An air filter-regulator hangs outside the rear panel of a generator, where operators set its pressure by a knob on top.

Take the regulator's vertical axis and the top face of its bonnet as datum.
- A neck with M42 x 1.5 thread rises 13 mm from the bonnet. Its ring nut is 7 high and 52 over the corners.
- The knob above the neck is 39 in diameter and stays on during fitting.
- The panel's outer face stands 41 mm from the axis. It offers two M4 threads, 40 apart and 16 above the datum.
- The regulator with gauge and fittings weighs 0.5 kg.
- A hand pushes the knob down with 50 N to lock it.
- The part is in plain view and is touched daily, indoors.
- Yearly need: 500.

The regulator's neck and nut are made for a plate, so the bracket is an angle: a flat leg between bonnet and ring nut, and an upright against the panel. The flat leg has a 42.5 mm hole. The 39 mm knob passes through it, so the bracket is screwed on first and the complete regulator is raised from below.

The upright turns upward, 22.5 mm high, which puts its two 4.5 mm holes above the ring nut. The leg is 53 mm wide and ends in a nose of 25 mm radius round the hole.

The 50 N push bends the leg where it meets the upright: 50 × 39 / (53 × 2.28²/6) = 42 MPa. S235 of 2.28 mm carries that easily and stays stiff under the hand. The piece is laser cut, folded once, tumbled to take off sharp edges and nickel plated, as it is handled.

The model, in build123d:

```python
"""Regulator bracket. About the regulator's axis; its underside lies on the bonnet."""

from build123d import *

REAR = (0, -1, 0)
SIDES = (1, -1)
CUT = Mode.SUBTRACT
CLEAR = {2: 2.1, 3: 3.4, 4: 4.5, 5: 5.5}
SHEET = 1.21
BEND_R = 2
BRACKET_SCREW_PITCH, BRACKET_SCREW_Z = 40, 319
BRACKET_SCREWS = [(s * BRACKET_SCREW_PITCH / 2, BRACKET_SCREW_Z) for s in SIDES]
REG_STANDOFF = 41
REG_Z = 272
BONNET_TOP = 31
BRACKET_T, BRACKET_R, BRACKET_W, BRACKET_H, BRACKET_NOSE_R, BRACKET_HOLE = 2.28, 2, 53, 22.5, 25, 42.5


def facing(origin, way):
    """A place whose z points along way."""
    return Plane(origin, z_dir=way).location


def drill(d, start, way, depth, mode=CUT):
    """A hole, or a boss, from start along way."""
    with Locations(facing(start, way)):
        Cylinder(d / 2, depth, align=(Align.CENTER, Align.CENTER, Align.MIN), mode=mode)


def folded(plane, *corners, t=SHEET, r=BEND_R):
    """The section of a folded sheet, from the corners of its outer face, taken anticlockwise."""
    outer = [Vector(c) for c in corners]
    normals = [(b - a).normalized().rotate(Axis.Z, 90) for a, b in zip(outer, outer[1:])]
    shifts = [normals[0], *(a + b for a, b in zip(normals, normals[1:])), normals[-1]]
    inner = [p + s * t for p, s in zip(outer, shifts)]
    with BuildSketch() as sketch:
        Polygon(*outer, *inner[::-1], align=None)
        for face, radius in ((inner, r), (outer, r + t)):
            fillet([sketch.vertices().sort_by_distance(corner)[0] for corner in face[1:-1]], radius)
    return plane * sketch.sketch


with BuildPart() as bracket:
    extrude(folded(Plane.YZ, (BRACKET_NOSE_R, 0), (REG_STANDOFF, 0), (REG_STANDOFF, BRACKET_H), t=BRACKET_T, r=BRACKET_R),
            BRACKET_W / 2, both=True)
    fillet(bracket.edges().filter_by(Axis.Y).group_by(Axis.Z)[-1], 3)
    with BuildSketch():
        Polygon((-BRACKET_NOSE_R, 0), (BRACKET_NOSE_R, 0), (BRACKET_W / 2, BRACKET_NOSE_R), (-BRACKET_W / 2, BRACKET_NOSE_R), align=None)
        Circle(BRACKET_NOSE_R)
        Circle(BRACKET_HOLE / 2, mode=CUT)
    extrude(amount=BRACKET_T)
    for x, z in BRACKET_SCREWS:
        drill(CLEAR[4], (x, REG_STANDOFF, z - REG_Z - BONNET_TOP), REAR, BRACKET_T)

result = bracket.part
```
